We need a distance piece for a belt idler. The idler turns on a 12 x 24 x 6 mm ball bearing, whose inner ring sits on an 11.98 mm stud. The stud is screwed to a flat steel arm, and your piece goes round it, between arm and inner ring. Measured from the ring's face, the idler's rim stands 3 mm toward the arm and must never touch it. The inner ring's shoulder is 15.8 mm across; anything wider would rub on the seal. An M4 screw clamps the stack with up to 4 kN. The stud's length will follow your height, but keep the stack short, as the arm swings inside a shallow link. Dry, indoors. 1200 a year.

The piece has to clamp the inner ring squarely and touch nothing that turns. A height of 4 mm leaves 1 mm between the idler's rim and the arm. The outside is 15 mm, inside the ring's 15.8 mm shoulder, and the 12 mm bore slips over the stud with 0.02 mm of play.

With 0.2 mm chamfers on all edges, the bearing face runs from 12.4 to 14.6 mm across, which is 47 mm². At 4 kN that is 86 MPa, easy for C45. A soft plastic spacer would creep and let the screw go slack.

It is turned and bored from bar and parted off. The second face is turned in a collet, so that both faces are parallel and the idler does not lean. Tumbling takes off burrs, and blackening is enough indoors.

CAD program (OpenSCAD, mm):

```openscad
// Idler spacer.

$fn = 96;

BEARING_6901 = [12, 24, 6];
IDLER_FOOT = 4;
IDLER_HEAD = [15, 3];
CHAMFER = 0.2;

// A ring's section in radius and height, with its four corners chamfered.
module idler_spacer_profile() {
    bore = BEARING_6901[0] / 2;
    outer = IDLER_HEAD[0] / 2;
    polygon([
        [bore + CHAMFER, 0],
        [outer - CHAMFER, 0],
        [outer, CHAMFER],
        [outer, IDLER_FOOT - CHAMFER],
        [outer - CHAMFER, IDLER_FOOT],
        [bore + CHAMFER, IDLER_FOOT],
        [bore, IDLER_FOOT - CHAMFER],
        [bore, CHAMFER]
    ]);
}

rotate_extrude()
    idler_spacer_profile();
```
